- Sets the height of a bar that holds batteries down, so that tightening its nut hard neither bends the bar nor crushes the batteries.
- Datum: the robot's deck.
- An M8 rod stands up from it. The nut at the rod's foot has its top at 9.8 and is 13 across flats.
- The battery lids are at 353. The bar presses on them through foam pads 10 thick, which should be squeezed by about a third.
- The nut above the bar is drawn down with 20 N m.
- The battery box's wall is 18 from the rod's axis.
- Four a year; battery fumes are possible.

Pads squeezed to about 6.8 put the bar's underside at 359.8. From the lower nut at 9.8 that leaves 350, the tube's length.

The nut's 20 N m pulls the rod with about 20 / (0.2 × 0.008) = 12.5 kN, and nearly all of it goes down the tube. Precision tube of 14 outside and 9 inside has 90 mm² of section, so it sees 138 MPa. A wall of 1.5 in place of 2.5 would bring that to 212, too near the 235 MPa yield of S235. Pinned at both ends, the tube would buckle at 26 kN by Euler's formula, but it yields at 21, so that formula doesn't hold here. Johnson's gives about 17 kN, 1.4 times the load, and the taut rod inside keeps the tube from bowing far.

The 9 mm bore slides over the M8 rod, and the outside stays 11 clear of the box. The tube is sawn square, since a slanted end would load one side, and zinc-plated against the fumes.

CAD program (build123d, mm):

```python
"""Tie tube. z = 0 is its upper end, under the bar and 359.8 above the deck; it runs down from there."""

from build123d import *

SLEEVE_D = 14
SLEEVE_WALL = 2.5
TIE_TUBE_L = 350  # sleeve tube on each rod: the nut is drawn down on it with 20 N m, and the bar carries only the pads
STANDING = (Align.CENTER, Align.CENTER, Align.MIN)
CUT = Mode.SUBTRACT


def disc(d, z0, z1, at=((0, 0),), mode=Mode.ADD):
    with Locations(*[(x, y, z0) for x, y in at]):
        Cylinder(d / 2, z1 - z0, align=STANDING, mode=mode)


length = TIE_TUBE_L

with BuildPart() as part:
    disc(SLEEVE_D, -length, 0)
    disc(SLEEVE_D - 2 * SLEEVE_WALL, -length, 0, mode=CUT)

result = part.part
```
